A walking-assist frame holds the wearer's thigh in a soft cuff, and this bracket is the stiff link between the two. On the frame side it sits on a flat seat 18 mm wide or more, held by two M5 screws 25 mm apart along the thigh. On the leg side it backs a leather band 2 mm thick and 63 mm wide. The band has a 20 mm flat behind the seat and then curves away at 66 mm outside radius to front and rear. A foam pad 72 mm wide lies inside the band. At peak the cuff carries 60 N fore and aft, and all of it may hang on one side. The bracket must not press through the pad's edges, and it will meet sweat. Sixty a year.

The bracket has to spread a screwed joint into leather, so it is a flat with two curved wings: 2 mm 5052-H32, laser-cut, rolled, tumbled and painted against sweat.

It is 63 mm wide like the band, which leaves 4.5 mm of pad beyond each edge. The wings have a 66 mm inside radius, so the band lies against them without a gap, and run 26° each way from the 20 mm flat. Four 4.2 mm rivet holes sit 19° along the wings, 48 mm apart across the width, so the band can't twist on the bracket.

The 60 N acts fore and aft at the thigh's middle, 66 + 1 = 67 mm in from the middle of the bracket's sheet, so it turns the cuff about the screws with 60 × 67 = 4020 N mm, and one wing may have to take it all. Across the two 5.5 mm screw holes 52 mm of width is left: 4020 / (52 × 2² / 6) = 116 MPa, under the 160 MPa that 5052-H32 bears at least before it yields. The corners have 3 mm radii.

The part in CadQuery (millimetres):

```python
"""Thigh cuff bracket."""

import math
import cadquery as cq

CLEAR = {3: 3.4, 4: 4.5, 5: 5.5, 6: 6.6}
CUFFS = {"thigh": (66, 72, 50, 86), "calf": (53, 47, 25, -133), "ankle": (39, 44, 25, -322)}
CUFF_FLAT, CUFF_PITCH = 20, 25
CUFF_RIVET_AT, CUFF_RIVET_EDGE = 19, 7.5  # degrees along the bracket's wing, and the rivet's distance from its edges
BRACKET_T = 2
RIVET_HOLE = 4.2


def polar(r, degrees, about=(0, 0)):
    return about[0] + r * math.cos(math.radians(degrees)), about[1] + r * math.sin(math.radians(degrees))


def band_width(size):
    return max(CUFFS[size][1] - 9, 38)


def wing_rivets(size):
    """Which wing of the bracket, and where across it."""
    return [(way, s * (band_width(size) / 2 - CUFF_RIVET_EDGE)) for way in (-1, 1) for s in (-1, 1)]


r, t = CUFFS["thigh"][0], BRACKET_T
wing = CUFF_RIVET_AT + round(math.degrees(CUFF_RIVET_EDGE / r))


def on_wing(way, degrees, lift):
    """The (x, z) that many degrees along a wing, lifted off its underside."""
    return polar(r + lift, 90 - way * degrees, (way * CUFF_FLAT / 2, -r))


part = (
    cq.Workplane("XZ")
    .moveTo(*on_wing(-1, wing, 0))
    .threePointArc(on_wing(-1, wing / 2, 0), (-CUFF_FLAT / 2, 0))
    .lineTo(CUFF_FLAT / 2, 0)
    .threePointArc(on_wing(1, wing / 2, 0), on_wing(1, wing, 0))
    .lineTo(*on_wing(1, wing, t))
    .threePointArc(on_wing(1, wing / 2, t), (CUFF_FLAT / 2, t))
    .lineTo(-CUFF_FLAT / 2, t)
    .threePointArc(on_wing(-1, wing / 2, t), on_wing(-1, wing, t))
    .close()
    .extrude(band_width("thigh") / 2, both=True)
)

# rounded corners at the ends of the wings
part = part.faces("<X or >X").edges("not |Y").fillet(3)

# screw holes through the flat
screws = (
    cq.Workplane("XY", origin=(0, 0, -1))
    .pushPoints([(0, s * CUFF_PITCH / 2) for s in (-1, 1)])
    .circle(CLEAR[5] / 2)
    .extrude(t + 2)
)
part = part.cut(screws)

# rivet holes, square to the wings
for way, y in wing_rivets("thigh"):
    x, z = on_wing(way, CUFF_RIVET_AT, -1)
    out_x, out_z = polar(1, 90 - way * CUFF_RIVET_AT)
    spot = cq.Plane(origin=(x, y, z), xDir=(0, 1, 0), normal=(out_x, 0, out_z))
    part = part.cut(cq.Workplane(spot).circle(RIVET_HOLE / 2).extrude(t + 2))

result = part
```
